Breaker, contactor and terminals of a welding machine clip onto a standard 35 mm top-hat rail, and this part holds that rail upright above a steel base plate.

The rail is 144 mm long, lies level and faces the rear of the cabinet. Its centre is 97 mm above the plate. Two M4 screws, 100 mm apart, come through it from the rear, and nobody can hold a nut on the far side. Rail and devices weigh 0.64 kg, all of it behind the rail's mounting plane. Someone working the breaker may push forward with 50 N at rail height; the part should then bend by less than 1 mm.

From the mounting plane there is room for 26 mm to the front, where a valve stands, and 49 mm to the rear at plate level. Height is free up to 190 mm. The part is never taken off the plate. It must conduct to earth. Quantity: 300 a year, in a dry room.

Stiffness sets the sheet here. For an upright 150 mm wide in 2 mm steel, I = 150 x 2³ / 12 = 100 mm⁴, and 50 N at 97 mm bends it by 50 x 97³ / (3 x 210,000 x 100) = 0.7 mm. In 1.5 mm sheet that would be 1.7 mm, over the limit. The stress at the fold is modest: 50 x 97 / 100 mm³ = 49 N/mm².

The form is a plain angle, cut by laser and folded once from DC01. At 150 mm it backs the whole length of the rail. The upright is 160 mm high.

The foot turns to the rear and reaches 25 mm behind the mounting plane, on the side to which the devices' weight leans. It has no holes, because it is spot-welded to the plate. The two are zinc plated together, so the earth path stays bare metal.

Two 5.4 mm holes take pressed-in M4 nuts, and the rail is screwed on from the rear alone.

The part in OpenSCAD (millimetres):

```openscad
// Rail bracket.

$fn = 96;
eps = 0.01;

SIDES = [-1, 1];  // left, right
SHEET = 1.5;  // every bend has an inner radius of one thickness
CABINET_Z = 1040;
PANEL_T = 2;
FLOOR_Z = CABINET_Z + SHEET;
BEARER_H = 40;
DECK_Z = FLOOR_Z + BEARER_H;
PLATE_Z = DECK_Z + SHEET;
RAIL_BRACKET_W = 150;
RAIL_BRACKET_H = 160;
RAIL_BRACKET_FOOT = 25;
DIN_Z = 1180;
DIN_SCREW_PITCH = 100;
CLINCH_HOLE = 5.4;

function arc(centre, r, from, to, steps = $fn / 4) =
    [for (i = [0 : steps])
        let (a = from + (to - from) * i / steps)
        centre + r * [cos(a), sin(a)]];

// The section of a folded sheet: an upright with its inside at x = 0, and a foot on y = 0.
module folded(height, foot, t) {
    bend = [t, 2 * t];
    polygon(concat(
        [[-t, height]],
        arc(bend, 2 * t, 180, 270),
        [[foot, 0], [foot, t]],
        arc(bend, t, 270, 180),
        [[0, height]]
    ));
}

difference() {
    rotate([90, 0, 90])
        linear_extrude(RAIL_BRACKET_W, center = true)
            folded(RAIL_BRACKET_H, RAIL_BRACKET_FOOT, PANEL_T);

    for (side = SIDES)
        translate([side * DIN_SCREW_PITCH / 2, eps, DIN_Z - PLATE_Z])
            rotate([90, 0, 0])
                cylinder(d = CLINCH_HOLE, h = PANEL_T + 2 * eps);
}
```
